The part is the fast pinion of a servo, free to turn on another gear's shaft. Its yearly number is 2,000. Counting downward from its upper end face, the shaft's shoulder is at −0.05, with a 0.3 mm fillet running down onto a hardened journal of 2.98 mm; a bronze thrust face lies at 3.80. It drives a wheel of module 0.3, 49 teeth, shift −0.6, at 9.6 mm centres, with teeth from 0.3 to 2.0 and 65 N of tooth force at stall. A 1.4 mm thick wheel, pressed on at 2.35 to 3.75, brings in 0.146 N·m. It reaches 4,260 rpm while the shaft turns at 343 rpm the same way, in grease.

A 3 mm shaft inside a module 0.3 pinion leaves little metal, so the wall sets the tooth form. The centres call for 15 teeth. Unshifted, they would leave 0.37 mm between root and bore; the +0.6 shift that the wheel asks for raises the root to 4.11 mm and the wall to 0.55 mm.

The bore is 3.01 mm, ground after hardening, which gives 0.03 mm of play on the journal for grease at this speed. Its upper mouth is countersunk 0.3 mm to clear the shaft's fillet. The length of 3.75 mm leaves 0.05 mm free at each end.

For the last 1.4 mm the teeth are turned down to 4.9 mm. The wheel is pressed on this toothed stub and seats on the shoulder, so the torque passes through flanks. The material is 16MnCr5, turned, hobbed, case-hardened and nickel-plated.

CAD program (build123d, mm):

```python
"""First pinion, drawn upside down: z = 0 is its upper end face in the servo, and z counts downward from there."""

from collections import namedtuple
from math import acos, cos, pi, radians, sin, tan
from build123d import *

Gear = namedtuple("Gear", "module teeth shift backlash")
PRESSURE_ANGLE, BACKLASH, TOPPING, TOOTH_CHAMFER = 20, 0.02, 0.1, 0.15  # a pinion's tips are topped by a tenth of the module


def gear_pair(module, few, many, shift, backlash=BACKLASH):
    return Gear(module, few, shift, backlash), Gear(module, many, -shift, backlash)


FIRST_PINION, SECOND_WHEEL = gear_pair(0.3, 15, 49, 0.6)


def tip_r(gear):
    return gear.module * (gear.teeth / 2 + 1 + gear.shift - (TOPPING if gear.shift > 0 else 0))


def root_r(gear):
    return gear.module * (gear.teeth / 2 - 1.25 + gear.shift)


FIRST_FACE = 1.4
SECOND_FACE = 1.7
END_FLOAT, FACE_GAP = 0.05, 0.35  # with every float taken up, wheels that overlap stay 0.2 apart
Z_FIRST = 25.6
Z_SECOND = Z_FIRST + FIRST_FACE + FACE_GAP
Z_THIRD_PINION = Z_SECOND + SECOND_FACE + FACE_GAP
FIRST_PINION_L = Z_THIRD_PINION - END_FLOAT - Z_FIRST
FIRST_STUB_D = 4.9
AXLE_FILLET = 0.3
FIRST_BORE = 3.01
SEAT_LEAD_IN = 0.3
FROM_BASE = (Align.CENTER, Align.CENTER, Align.MIN)


def polar(radius, angle):
    return radius * cos(angle), radius * sin(angle)


def tooth_outline(gear, tip, thinner=0.0, room=0.0):
    """Involute teeth up to the radius tip, with rounded roots; one tooth points along +x. room raises the roots and crowns the tips."""
    alpha, pitch = radians(PRESSURE_ANGLE), 2 * pi / gear.teeth
    base = gear.module * gear.teeth / 2 * cos(alpha)
    root = root_r(gear) + room
    foot = root + gear.module / 4
    thickness = gear.module * (pi / 2 + 2 * gear.shift * tan(alpha)) - gear.backlash - thinner

    def half(radius):
        roll = acos(min(base / radius, 1))
        return thickness / (gear.module * gear.teeth) + tan(alpha) - alpha - tan(roll) + roll

    start = max(base, foot)
    radii = [start + (tip - start) * share for share in (0, 0.15, 0.4, 0.7, 1)]
    with BuildSketch() as outline:
        with BuildLine():
            for turn in (n * pitch for n in range(gear.teeth)):
                for side in (-1, 1):
                    Spline([polar(r, turn + side * half(r)) for r in radii])
                    if foot < base:
                        Line(polar(foot, turn + side * half(base)), polar(base, turn + side * half(base)))
                ThreePointArc(polar(tip, turn - half(tip)), polar(tip + room, turn), polar(tip, turn + half(tip)))
                ThreePointArc(polar(foot, turn + half(start)), polar(root, turn + pitch / 2), polar(foot, turn + pitch - half(start)))
        make_face()
    return outline.sketch


def tooth_gaps(gear):
    with BuildSketch() as gaps:
        Circle(tip_r(gear) + 1)
        add(tooth_outline(gear, tip_r(gear) + gear.module / 20), mode=Mode.SUBTRACT)
    return gaps.sketch


def section(points):
    """Half of a round piece's section, from (radius, z) points."""
    with BuildSketch(Plane.XZ) as half:
        with BuildLine():
            Polyline(points, close=True)
        make_face()
    return half.sketch


def seat_mouth(diameter, size=SEAT_LEAD_IN):
    """The lead-in of a bore that goes up from z = 0."""
    with BuildPart() as mouth:
        Cone(diameter / 2 + size, diameter / 2, size, align=FROM_BASE)
    return mouth.part


def pinion_profile(gear, length, stub_d, stub_l):
    """The stub, on which the wheel sits, is at the end where z is greatest."""
    shoulder = length - stub_l
    return [(tip_r(gear) - TOOTH_CHAMFER, 0), (tip_r(gear), TOOTH_CHAMFER), (tip_r(gear), shoulder), (stub_d / 2, shoulder),
            (stub_d / 2, length - TOOTH_CHAMFER), (stub_d / 2 - TOOTH_CHAMFER, length)]


FIRST_PINION_PROFILE = pinion_profile(FIRST_PINION, FIRST_PINION_L, FIRST_STUB_D, FIRST_FACE)


def blank(profile, bore=0.0):
    return section([(bore / 2, profile[0][1]), *profile, (bore / 2, profile[-1][1])])


def pinion_part(gear, profile):
    with BuildPart() as pinion:
        revolve(blank(profile), Axis.Z)
        extrude(tooth_gaps(gear), profile[-1][1], mode=Mode.SUBTRACT)
    return pinion.part


with BuildPart() as pinion:
    add(pinion_part(FIRST_PINION, FIRST_PINION_PROFILE))
    Hole(FIRST_BORE / 2)
    add(seat_mouth(FIRST_BORE, AXLE_FILLET), mode=Mode.SUBTRACT)

result = pinion.part
```
